A robot vacuum's dustbin and its water tank slide into the same bay. Each needs a button that latches by itself and lets go when pressed.

Datum: the guide's axis at the container's rim; x into the bay, z up.
- Guide: a 4.6 bore from z −16 to a floor at −36.5, narrowing to 4.2. A spring, 6.6 across with a bore of 5.5, stands round its mouth and is 18 long when fitted.
- A cover plate, z 0 to 2, has a window for the finger (x up to 10.3, y ±18.3) and two openings (x 12.2 to 16.3, 9.6 wide, at y ±26).
- Ledges in the bay at y ±26 reach from x 9.85 to 12.35; their lower edge is at z 2.3.
- Room below the plate: x up to 17.6, y ±33.8. Behind, a wall of radius 155.4 about x = 146. Headroom: z 4.5.
- Seals push the container out with 10 N.
- Travel 2.5; 120,000 a year.

Finger pad, two hooks and guide stem move together, so they are one ABS moulding on a 2 mm plate. The plate lies under the cover, which is its upper stop.

The hooks stand 4 above the rim, 1.7 higher than the ledges' lower edge. Their rear faces are upright and hold the container. Their front faces slope at about 35°, so pushing the container in presses them down. The full travel of 2.5 frees them with 0.8 to spare. Each hook carries 5 N about 3 mm above its root, which over 9 × 3.5 mm is only 1 MPa.

The stem is 4.4 at the top and tapers with its guide. It ends at −34, so it meets the guide's floor after exactly 2.5 and no other stop is needed.

The pad is hollow from below, with a 2 mm top and 1.5 sides. That keeps the walls even and makes room for the spring. The stem is solid, though, and 4.4 thick under the 2 mm top, so it will leave a shallow sink mark in the middle of the pad. The button works all the same; a dish for the fingertip, 0.5 deep, would hide the mark and leave 1.5 of wall.

CAD program (build123d, mm):

```python
"""Release button. Pressing it draws down the two hooks (NOSE) that hold behind the bay's ledges.

The origin is on the floor under the middle of the robot; the brief's datum lies at x = -146, z = 64.
"""

from build123d import *

WALL, THIN = 2, 1.5
DRAFT, RIB_DRAFT = 1, 0.6
BODY_R = 160
SKIRT_R = 159.2
SKIRT_Z = 24
WALL_TOP = 66
BIN_R = 157.2
BIN_WALL = 2.5
BIN_TOP = 64
GLIDE_Z = 68
LATCH_BOX_X, LATCH_BOX_Y, BUTTON_X, BUTTON_Y, BUTTON_TRAVEL = -126, 36.2, -136, 18, 2.5
NOSE_X, NOSE_Y, NOSE_W = (-133.5, -130), 26, 9
STEM_X = -146
STEM_STOP = 27.5


def discs(d, *centres):
    with BuildSketch() as s:
        with Locations(*(centres or [(0, 0)])):
            Circle(d / 2)
    return s.sketch


def poly(*corners, r=0):
    with BuildSketch() as s:
        Polygon(*corners, align=None)
        if r:
            fillet(s.vertices(), r)
    return s.sketch


def rect(x0, x1, y0, y1, r=0):
    return poly((x0, y0), (x1, y0), (x1, y1), (x0, y1), r=r)


def leaning(r, z):
    """The radius at height z of a side wall that has radius r at the skirt."""
    return r + (z - SKIRT_Z) * (BODY_R - SKIRT_R) / (WALL_TOP - SKIRT_Z)


CUT = Mode.SUBTRACT


def prisms(outline, z0, z1, draft=DRAFT, plane=Plane.XY):
    """Extrusions of an outline that lies at z0; they narrow by the draft toward z1."""
    neutral, solids = Plane((0, 0, z0), z_dir=(0, 0, z1 - z0)), []
    for face in outline.faces():
        solid = Solid.extrude(Pos(Z=z0) * face, (0, 0, z1 - z0))
        if draft:
            solid = solid.draft([f for f in solid.faces() if abs(f.normal_at().Z) < 0.5], neutral, draft)
        solids.append(plane * solid)
    return solids


def pad(outline, z0, z1, draft=DRAFT, plane=Plane.XY, mode=Mode.ADD):
    add(prisms(outline, z0, z1, draft, plane), mode=mode)


def rib(outline, z0, z1, plane=Plane.XY):
    pad(outline, z0, z1, RIB_DRAFT, plane)


def pocket(outline, z0, z1, draft=RIB_DRAFT, plane=Plane.XY):
    pad(outline, z0, z1, draft, plane, CUT)


def across(profile, y0, y1, mode=Mode.ADD):
    """A profile in X and Z, drawn out along Y."""
    pad(profile, -y0, -y1, 0, Plane.XZ, mode)


def latch_box(grow):
    return rect(-170, LATCH_BOX_X + grow, -LATCH_BOX_Y - grow, LATCH_BOX_Y + grow)


def button_outline(grow):
    return rect(-170, BUTTON_X + grow, -BUTTON_Y - grow, BUTTON_Y + grow, r=9 + grow)


reach, base = leaning(BIN_R, BIN_TOP) - BIN_WALL - 0.5, BIN_TOP - WALL
with BuildPart() as p:
    pad(latch_box(-2.6) & discs(2 * reach), base, BIN_TOP, 0)
    pad(button_outline(0) & discs(2 * reach), BIN_TOP, GLIDE_Z)
    pocket(button_outline(-THIN) & discs(2 * (reach - THIN)), base, GLIDE_Z - WALL, DRAFT)
    for y in (NOSE_Y, -NOSE_Y):
        across(poly((NOSE_X[0], BIN_TOP), (NOSE_X[0], GLIDE_Z), (NOSE_X[0] + 0.7, GLIDE_Z), (NOSE_X[1], BIN_TOP + WALL), (NOSE_X[1], BIN_TOP)), y - NOSE_W / 2, y + NOSE_W / 2)
    rib(discs(4.4, (STEM_X, 0)), GLIDE_Z - 1, STEM_STOP + BUTTON_TRAVEL)

result = p.part
```
